- Joins a conveyor's frame to the top of a stand's upright, and lets the upright be swung plumb and then clamped.
- Datum: the frame's underside and outer edge, on the stand's centreline.
- Frame: a flat flange 41.3 mm wide, with two M10 bolts 152.4 mm apart, 19.1 mm in from the outer edge.
- Upright: a flat web with M10 holes on the centreline, 36 and 81.7 mm below the frame. It turns about the lower one, at least 35 degrees each way, so that the stand also suits sloping beds.
- Below: the sliding leg's top can come up to 118 mm under the frame.
- Vertical load: 1.9 kN on each of the two parts at the middle stand. Indoors.
- 1800 a year.

Two faces at right angles are needed, one under the frame and one against the upright, so the part is a single bent plate. It is 4.76 mm S235, laser-cut and bent once. On the pivot bolt the load presses with 1900 / (10 × 4.76) = 40 MPa.

The flange is 203.2 mm long and 41.3 mm wide, like the frame's. Its 12 mm holes give the frame bolts some room.

The pivot hole is 10.5 mm, a closer fit than the rest, because it locates the upright. Round it runs an 11 mm arc slot at a radius of 45.7 mm, the distance to the upright's top hole. It allows 40 degrees each way, and its bolt clamps the angle.

From 25.4 mm under the frame the plate narrows from 203.2 to 50.8 mm, since the load gathers at the one pivot bolt. It ends 116 mm down, 2 mm clear of the leg while the upright is square to the frame. Its lower corners lie √(25.4² + 34.3²) = 42.7 mm from the pivot, but the leg's top only 118 - 81.7 = 36.3 mm, so they would meet at just under 5 degrees of tilt. Before the upright is swung, the leg must be drawn out 10 mm, which clears the corners at every angle.

The part in CadQuery (millimetres):

```python
"""Pivot plate."""

import math

import cadquery as cq

PLATE_THIN = 4.76
BOLT_HOLE = 11
FLANGE = 41.3
GAUGE = 22.2  # line of the flange holes, from the flange's free edge
PIVOT_WIDTH, PIVOT_TIP, PIVOT_SHOULDER, PIVOT_DEPTH, PIVOT_PITCH, TILT = 203.2, 50.8, 25.4, 116, 152.4, 40
PIVOT_SHEET, PIVOT_HOLE, PIVOT_FLANGE_HOLE = PLATE_THIN, 10.5, 12
FIRST_HOLE = 36
HOLE_PITCH = 45.7


def flange(width, t, reach):
    """A square bend up from a sheet on z = 0, with the flange's outer face on y = 0."""
    s = math.sqrt(0.5)
    return (
        cq.Workplane("YZ")
        .moveTo(-2 * t, 0)
        .threePointArc((-2 * t * (1 - s), 2 * t * (1 - s)), (0, 2 * t))
        .lineTo(0, reach)
        .lineTo(-t, reach)
        .lineTo(-t, 2 * t)
        .threePointArc((-2 * t + t * s, 2 * t - t * s), (-2 * t, t))
        .close()
        .extrude(width / 2, both=True)
    )


def gusset(width, tip, shoulder, depth, t):
    """A plate that narrows downward from a flange along y = 0."""
    half = [(width / 2, -2 * t), (width / 2, -shoulder), (tip / 2, -depth)]
    plate = cq.Workplane("XY").polyline(half + [(-x, y) for x, y in half[::-1]]).close().extrude(t)
    return plate.union(flange(width, t, FLANGE))


def arc_slot(radius, tilt, width, t):
    """A slot along an arc about the origin, tilt degrees to each side of +y."""
    sin, cos = math.sin(math.radians(tilt)), math.cos(math.radians(tilt))
    r = width / 2
    outer, inner = radius + r, radius - r
    end = (radius * sin + r * cos, radius * cos - r * sin)
    return (
        cq.Workplane("XY")
        .moveTo(outer * sin, outer * cos)
        .threePointArc((0, outer), (-outer * sin, outer * cos))
        .threePointArc((-end[0], end[1]), (-inner * sin, inner * cos))
        .threePointArc((0, inner), (inner * sin, inner * cos))
        .threePointArc(end, (outer * sin, outer * cos))
        .close()
        .extrude(t)
    )


pivot = (0, -FIRST_HOLE - HOLE_PITCH)
swing = arc_slot(HOLE_PITCH, TILT, BOLT_HOLE, PIVOT_SHEET).translate((*pivot, 0))
pivot_hole = cq.Workplane("XY").moveTo(*pivot).circle(PIVOT_HOLE / 2).extrude(PIVOT_SHEET)
flange_holes = (
    cq.Workplane("XZ")
    .pushPoints([(-PIVOT_PITCH / 2, FLANGE - GAUGE), (PIVOT_PITCH / 2, FLANGE - GAUGE)])
    .circle(PIVOT_FLANGE_HOLE / 2)
    .extrude(PIVOT_SHEET)
)

result = (
    gusset(PIVOT_WIDTH, PIVOT_TIP, PIVOT_SHOULDER, PIVOT_DEPTH, PIVOT_SHEET)
    .cut(swing)
    .cut(pivot_hole)
    .cut(flange_holes)
)
```
